Two spray pipes and two cable conduits run up beside a cart's mast, and this part is one half of the clamp that ties them together. From the mast's centre, the mast is 22 mm across, the 16 mm pipes are at 41 mm to each side and the 8 mm conduits at 29 mm, all in one plane; the conduits must pass without being squeezed. The other half has holes for M4 screws at 18 mm to each side, tightened to about 1 kN. Each pipe hangs on the clamp with up to 20 N and must not slip when the cart stops; it gets wet with spray, and we need 800 a year.

One piece has to grip three tubes and spare two, so the section follows them. It is milled from 6061 bar, 22 mm high, tapped M4 in a jig and anodised.

The faces of the two halves stay 1 mm apart, so the screws press on the tubes. With screws at 18 mm and pipes at 41 mm, each pipe receives 18/41 of 1 kN, or 440 N. At a friction of 0.2 on both sides it holds 176 N, well over the 20 N it carries.

The conduits lie in notches 9 mm wide, which leave 0.5 mm round them. Behind the notch the bar is only 3.5 mm thick, and 440 N at 12 mm gives 117 MPa there, about half of this alloy's yield.

Round the mast and the pipes the wall is 3 mm. Each screw has 7.5 mm of thread.

The part in build123d (millimetres):

```python
"""Pipe bracket."""

from build123d import *

MAST_D = 22
PIPE_X = 41
PIPE_D = 16
CONDUIT_D = 8
CONDUIT_X = PIPE_X - (PIPE_D + CONDUIT_D) / 2
BRACKET_HEIGHT = 22
BRACKET_WALL = 3
BRACKET_GAP = 1
BRACKET_SCREW_X = 18
BRACKET_SEAT = 8
UP = (0, 0, 1)
AHEAD = (0, 1, 0)
STANDING = (Align.CENTER, Align.CENTER, Align.MIN)
CUT, SIDES = Mode.SUBTRACT, (-1, 1)


def place(point, z=UP, x=None):
    return Plane(origin=point, x_dir=x, z_dir=z).location


def rod(d, start, way, length, mode=Mode.ADD):
    with Locations(place(start, way)):
        Cylinder(d / 2, length, align=STANDING, mode=mode)


def bore(d, start, way, depth):
    rod(d, start, way, depth, CUT)


def bracket_outline():
    """Half of a clamp round the mast, both pipes and both conduits; the parting is at y = 0."""
    pipe, mast, gap, notch = PIPE_D / 2, MAST_D / 2, BRACKET_GAP / 2, CONDUIT_D / 2 + 0.5
    with BuildSketch() as sketch:
        Rectangle(2 * PIPE_X, 2 * BRACKET_SEAT)
        Circle(mast + BRACKET_WALL)
        with GridLocations(2 * PIPE_X, 0, 2, 1):
            Circle(pipe + BRACKET_WALL)
        fillet(sketch.vertices().filter_by(lambda v: abs(abs(v.Y) - BRACKET_SEAT) < 0.01), 4.2)
        Circle(mast, mode=CUT)
        with GridLocations(2 * PIPE_X, 0, 2, 1):
            Circle(pipe, mode=CUT)
        with GridLocations(PIPE_X + CONDUIT_X, 0, 2, 1):
            SlotCenterToCenter(PIPE_X - CONDUIT_X, 2 * notch, mode=CUT)
        split(bisect_by=Plane.XZ.offset(-gap), keep=Keep.BOTTOM)
    return sketch.sketch


hole = 4

with BuildPart() as part:
    extrude(bracket_outline(), BRACKET_HEIGHT / 2, both=True)
    for s in SIDES:
        bore(hole, (s * BRACKET_SCREW_X, 0, 0), AHEAD, MAST_D)

result = part.part
```
